At the rear of a drone's camera cradle, two upright cheeks with 20 mm between them must be fixed to the deck they stand on. From the deck's top and the centre line, the deck offers two M3 holes 4.3 mm to each side, and each cheek has an M3 hole 7 mm up, in line with them. These cheek screws have 7 mm washers and full nuts on the inside. The cheeks are wedged forward before they are clamped, and so stop up to 0.8 mm ahead of or behind nominal. The camera presses with 5.5 N, and crashes jerk its strap, which hangs on the same screws. We need 2,000 a year.

A channel joins a floor to two walls in one piece. I laser-cut it from 1 mm aluminium 5052-H32, which bends at an inside radius equal to its thickness without cracking, and fold up two legs. Outside it is 20 mm wide, so both cheeks lie flat against it.

The legs carry slots, 5 mm long for a 3.2 mm width. That gives the 3 mm screw 1 mm each way, just over the 0.8 mm by which the cheeks may be off. They can be wedged tight first and clamped afterwards without being pulled back.

The legs are 11.5 mm high, which covers the whole 7 mm washer. The bend ends 2 mm above the deck, below the washer's edge at 3.5 mm, so the washer seats flat. A length of 11 mm leaves 3 mm beyond each end of the slot. Two 3.2 mm holes in the floor take the deck bolts, and the legs' top corners are rounded to 2 mm.

The model, in CadQuery:

```python
"""Cradle foot. A channel that is bolted to the deck. The cheek screws clamp both cheeks to its slotted legs, once the cheeks are wedged tight."""

import cadquery as cq

M3_CLEAR = 3.2
CRADLE_W = 20
ANCHOR_AT = (28.7, 7)
FOOT_T, FOOT_L, FOOT_H, FOOT_CORNER, FOOT_BOLT_Y = 1, 11, 11.5, 2, 4.3  # the channel that bolts the cheeks to the deck
FOOT_SLOT_L = 5  # overall, for cheeks that stop up to 0.8 mm ahead of or behind nominal

outer, inner = CRADLE_W / 2, CRADLE_W / 2 - FOOT_T
channel = (
    cq.Workplane("XY")
    .box(FOOT_L, 2 * inner, FOOT_H - FOOT_T, centered=(True, True, False))
    .edges("|X and <Z")
    .fillet(FOOT_T)
    .translate((0, 0, FOOT_T))
)
foot = (
    cq.Workplane("XY")
    .box(FOOT_L, 2 * outer, FOOT_H, centered=(True, True, False))
    .edges("|X and <Z")
    .fillet(2 * FOOT_T)
    .cut(channel)
    .edges("|Y and >Z")
    .fillet(FOOT_CORNER)
)

slots = (
    cq.Workplane("XZ")
    .center(0, ANCHOR_AT[1])
    .slot2D(FOOT_SLOT_L, M3_CLEAR)
    .extrude(outer, both=True)
)
bolt_holes = (
    cq.Workplane("XY")
    .rarray(1, 2 * FOOT_BOLT_Y, 1, 2)
    .circle(M3_CLEAR / 2)
    .extrude(2 * FOOT_T)
)

result = foot.cut(slots).cut(bolt_holes)
```
